This is the top of an outrunner's rotor, and it drives a drone's propeller at up to 21,500 rpm and 0.3 N m. Heights are from the motor's mounting face.

It goes on a shaft seat of 6.03 mm diameter, from 18 to 24 mm, above an 8 mm collar. A steel ring of 32 mm bore and 34.4 mm outside diameter hangs from it, with its top at 17.5 mm. Fourteen magnets, 5.3 mm wide, are bonded inside that ring with their tops at 15.75 mm, and they need even spacing.

Beneath, the coils reach 17.3 mm high out to a radius of 12.8 mm. The stator's 14 mm radius ends at 15.5 mm. On top, a plastic propeller hub, 13.5 mm across, is clamped at 25 mm by a nut and must not slip. The coils need cooling air. 8,000 a year.

At 21,500 rpm everything must run true, so spigot and bore are turned in one chucking from 7075-T6. Windows and teeth are milled afterwards.

The bore is 6 mm, a 0.03 mm press on the shaft, and the cap stops on the collar. The spigot is 32.03 mm, the same press in the steel ring. Below it hang teeth 1.5 mm long, parted by fourteen slots 5.4 mm wide, which space the magnets.

The underside lies at 18 mm, 0.7 mm above the coils. The web is 1.5 mm thick at the rim and rises to 4 mm at the boss, where the load gathers. Five pairs of spokes, each 1.3 mm wide, leave the rest open for air. At their outer ends 0.3 N m is only 21 N shared by ten spokes.

The boss is 11.5 mm across. Eighteen serrations, 0.4 mm deep, bite into the plastic hub so that it does not rely on friction.

The part in FreeCAD (millimetres):

```python
"""Bell cap."""

import math
import FreeCAD as App
import Part
from FreeCAD import Vector

BEARING_BORE = 6
POLES = 14
MAGNET_W = 5.3
TOOTH_H, MAGNET_SLOT = 1.5, MAGNET_W + 0.1  # teeth under the cap space the magnets
SERRATIONS, SERRATION_DEPTH = 18, 0.4  # they bite into the hub
BELL_D = 34.4
YOKE_BORE = 32
YOKE_TOP = 17.5
SPIGOT_Z, SPIGOT_BORE, CAP_CEILING, RIM_Z, RIM_CHAMFER, CONE_TOP, BOSS_D, PROP_SEAT = 15.75, 29.5, 18, 19.5, 0.8, 22, 11.5, 25
SPOKE_PAIRS, SPOKE_W, SPOKE_SLOT, SLOT_FROM, WINDOW_TO, WINDOW_R, NOTCH_Z = 5, 1.3, 2.8, 7, 14.5, 1.6, 18.6
PRESS = 0.03
ORIGIN, Z_AXIS = Vector(0, 0, 0), Vector(0, 0, 1)


def polar(radius, angle, about=ORIGIN):
    return about + Vector(radius * math.cos(math.radians(angle)), radius * math.sin(math.radians(angle)), 0)


def arc(start, middle, end):
    return Part.Arc(start, middle, end).toShape()


def turned(*points):
    """A half section (radius, z) in the XZ plane."""
    corners = [Vector(r, 0, z) for r, z in points]
    return Part.Face(Part.makePolygon(corners + corners[:1]))


def cap_window():
    """The window between two pairs of spokes, about the x axis."""
    half = 180 / SPOKE_PAIRS
    slope = math.radians(half)
    # centres of the corner radii: one at the apex, two at the outer arc
    inner = Vector((SPOKE_SLOT / 2 + SPOKE_W + WINDOW_R) / math.sin(slope), 0, 0)
    reach = math.sqrt((WINDOW_TO - WINDOW_R) ** 2 - (inner.x * math.sin(slope)) ** 2) - inner.x * math.cos(slope)
    upper, lower = polar(reach, half, inner), polar(reach, -half, inner)
    end = math.degrees(math.atan2(upper.y, upper.x))
    side = half + 90
    middle = (end + side) / 2
    return Part.Face(Part.Wire([
        arc(polar(WINDOW_R, -side, inner), polar(WINDOW_R, 180, inner), polar(WINDOW_R, side, inner)),
        Part.makeLine(polar(WINDOW_R, side, inner), polar(WINDOW_R, side, upper)),
        arc(polar(WINDOW_R, side, upper), polar(WINDOW_R, middle, upper), polar(WINDOW_TO, end)),
        arc(polar(WINDOW_TO, end), polar(WINDOW_TO, 0), polar(WINDOW_TO, -end)),
        arc(polar(WINDOW_TO, -end), polar(WINDOW_R, -middle, lower), polar(WINDOW_R, -side, lower)),
        Part.makeLine(polar(WINDOW_R, -side, lower), polar(WINDOW_R, -side, inner)),
    ]))


def spoke_slot():
    """The slot within a pair of spokes, along the x axis."""
    r = SPOKE_SLOT / 2
    x1, x2 = SLOT_FROM + r, WINDOW_TO - r
    return Part.Face(Part.Wire([
        Part.makeLine(Vector(x1, -r, 0), Vector(x2, -r, 0)),
        arc(Vector(x2, -r, 0), Vector(WINDOW_TO, 0, 0), Vector(x2, r, 0)),
        Part.makeLine(Vector(x2, r, 0), Vector(x1, r, 0)),
        arc(Vector(x1, r, 0), Vector(SLOT_FROM, 0, 0), Vector(x1, -r, 0)),
    ]))


def around(shape, count, start=0):
    """Copies of a shape, evenly spaced about the z axis."""
    return [shape.rotated(ORIGIN, Z_AXIS, start + k * 360 / count) for k in range(count)]


rim, spigot, boss, bore = BELL_D / 2, (YOKE_BORE + PRESS) / 2, BOSS_D / 2, BEARING_BORE / 2
tips = SPIGOT_Z - TOOTH_H

part = turned((bore + 0.3, CAP_CEILING), (SPIGOT_BORE / 2, CAP_CEILING), (SPIGOT_BORE / 2, tips), (spigot - 0.3, tips), (spigot, tips + 0.3),
              (spigot, YOKE_TOP), (rim, YOKE_TOP), (rim, RIM_Z - RIM_CHAMFER), (rim - RIM_CHAMFER, RIM_Z), (SPIGOT_BORE / 2, RIM_Z), (boss, CONE_TOP),
              (boss, PROP_SEAT - 0.3), (boss - 0.3, PROP_SEAT), (bore, PROP_SEAT), (bore, CAP_CEILING + 0.3)).revolve(ORIGIN, Z_AXIS, 360)

window = cap_window().translated(Vector(0, 0, SPIGOT_Z)).extrude(Vector(0, 0, PROP_SEAT))
slot = spoke_slot().translated(Vector(0, 0, SPIGOT_Z)).extrude(Vector(0, 0, PROP_SEAT))
part = part.cut(around(window, SPOKE_PAIRS, 180 / SPOKE_PAIRS) + around(slot, SPOKE_PAIRS))

notch = Part.makeBox(6, SPOKE_SLOT, 3, Vector(rim - 1 - 3, -SPOKE_SLOT / 2, NOTCH_Z))
part = part.cut(around(notch, SPOKE_PAIRS))

magnet = Part.makeBox(4, MAGNET_SLOT, TOOTH_H, Vector(SPIGOT_BORE / 2 - 2, -MAGNET_SLOT / 2, tips))
part = part.cut(around(magnet, POLES))

root = PROP_SEAT - SERRATION_DEPTH
groove = Part.Face(Part.makePolygon([Vector(-BOSS_D, 0, root), Vector(-BOSS_D, 1, root + 1), Vector(-BOSS_D, -1, root + 1),
                                     Vector(-BOSS_D, 0, root)])).extrude(Vector(2 * BOSS_D, 0, 0))
for k in range(SERRATIONS // 2):
    part = part.cut(groove.rotated(ORIGIN, Z_AXIS, k * 360 / SERRATIONS))

result = part.removeSplitter()
Part.show(result)
```
